Background: the battery of a small quadcopter is strapped on top of this deck. Origin on the centre line, y rearward, mm.

Requirements:
- It rests on six 3.5 mm standoffs, each with an M2 thread, at (±10, -30), (±8.3, 22.5) and (±6, 68.5).
- The pack presses with up to 18 N in hard flight.
- A 1.5 mm rubber mat is stuck on the deck, under the pack. It has 4.4 mm holes for the heads of the two middle screws, which stand 1.3 mm high.
- Two 15 mm straps pass under the deck and round its sides.
- Two battery leads, 3.3 mm thick, turn down through the deck's level at (±3.6, -29.3).
- A camera housing begins at y -33.7 and an antenna socket at y 71.8. Both rise past the deck.
- Every gram costs flight time.
- 1,000 a year, flown outdoors in dry weather.

A flat truss does this job. It is routed from 1.5 mm 7075-T6 and runs from y -33.2 to 71.7, just between the camera housing and the antenna socket.

Under the pack it is 25.4 mm wide. The longest bay spans 52.5 mm, so 18 N at its middle gives 18 x 52.5 / 4 = 236 N mm. Even if only the 4.1 mm strips outside the windows carried this, with their outer edges rounded, stress would be 236 / 3.03 = 78 MPa. That leaves room to cut windows along the whole length, all triangular but the rearmost, which has four sides. Their corners are rounded for the cutter.

The front edge is notched between the two front screws. The leads drop through there with about 1 mm on each side, so they need no closed hole and can be soldered before the deck goes on. The screw holes are 2.2 mm.

On square edges the leads' soft insulation and the straps could chafe, and if both leads wear through, the metal deck shorts the battery. The whole outline, notch and long sides included, is therefore rounded by 0.3 mm on both faces.

CAD program (build123d, mm):

```python
"""Top plate."""

import math
from build123d import *

PLATE_T = 1.5
M2_HOLE = 2.2
EDGE = 0.3                                  # rounds the outline, which leads and straps touch
FRONT_POST, MID_POST, REAR_POST = (10, -30), (8.3, 22.5), (6, 68.5)
TOP_OUTLINE = [(5.6, -25.3, 2), (7.2, -33.2, 2.8), (13.2, -33.2, 3.1), (12.7, -22, 20), (12.7, 44, 30), (9, 64.5, 6), (9.3, 71.7, 3), (3.6, 71.7, 3), (2, 70.9, 3)]
TRUSS = [[(-8.4, 18, 1), (0, 1.5, 1), (8.4, 18, 1)], [(-6.8, 26, 1), (6.8, 26, 1), (0, 34, 1)], [(-6.8, 47.3, 1), (0, 40, 1), (6.8, 47.3, 1)]]
TRUSS_SIDE = [[(8.6, -12, 1), (8.6, 9.5, 1), (3.2, -1.2, 1)], [(8.6, 29.5, 1), (8.6, 44, 1), (2.8, 37, 1)]]
TOP_WINDOWS = [[(-8.4, -19, 1), (8.4, -19, 1), (0, -4, 1)], [(-5, 54, 1.5), (5, 54, 1.5), (4.2, 66, 2.5), (-4.2, 66, 2.5)]]


def rounded(corners):
    """A flat outline through corners (x, y, radius)."""
    points, turns, edges = [Vector(x, y) for x, y, _ in corners], [], []
    for k, (p, (_, _, r)) in enumerate(zip(points, corners)):
        a, b = (points[k - 1] - p).normalized(), (points[(k + 1) % len(points)] - p).normalized()
        half = math.radians(a.get_angle(b)) / 2
        run = r / math.tan(half)
        turns.append((p + a * run, p + (a + b).normalized() * (r / math.sin(half) - r), p + b * run, b))
    for (start, middle, end, way), following in zip(turns, turns[1:] + turns[:1]):
        if (end - start).length > 1e-6:
            edges.append(Edge.make_three_point_arc(start, middle, end))
        straight = (following[0] - end).dot(way)
        assert straight > -1e-6, f"the radii at {end} overlap"
        if straight > 1e-6:
            edges.append(Edge.make_line(end, following[0]))
    face = Face(Wire(edges))
    return face if face.normal_at().Z > 0 else -face


def flipped(corners):
    return [(-x, y, r) for x, y, r in reversed(corners)]


def whole(half):
    """A symmetric outline from its half on +x."""
    return half + [c for c in flipped(half) if c[0]]


def pair(x, y):
    return [(x, y), (-x, y)]


def windows(middle, sides=()):
    return [rounded(w) for w in [*middle, *sides, *map(flipped, sides)]]


with BuildPart() as plate:
    with BuildSketch():
        add(rounded(whole(TOP_OUTLINE)))
        add(windows(TRUSS + TOP_WINDOWS, TRUSS_SIDE), mode=Mode.SUBTRACT)
        with Locations(*pair(*FRONT_POST), *pair(*MID_POST), *pair(*REAR_POST)):
            Circle(M2_HOLE / 2, mode=Mode.SUBTRACT)
    extrude(amount=PLATE_T)
    fillet([e for face in plate.faces().filter_by(Axis.Z) for e in face.outer_wire().edges()], EDGE)

result = plate.part
```
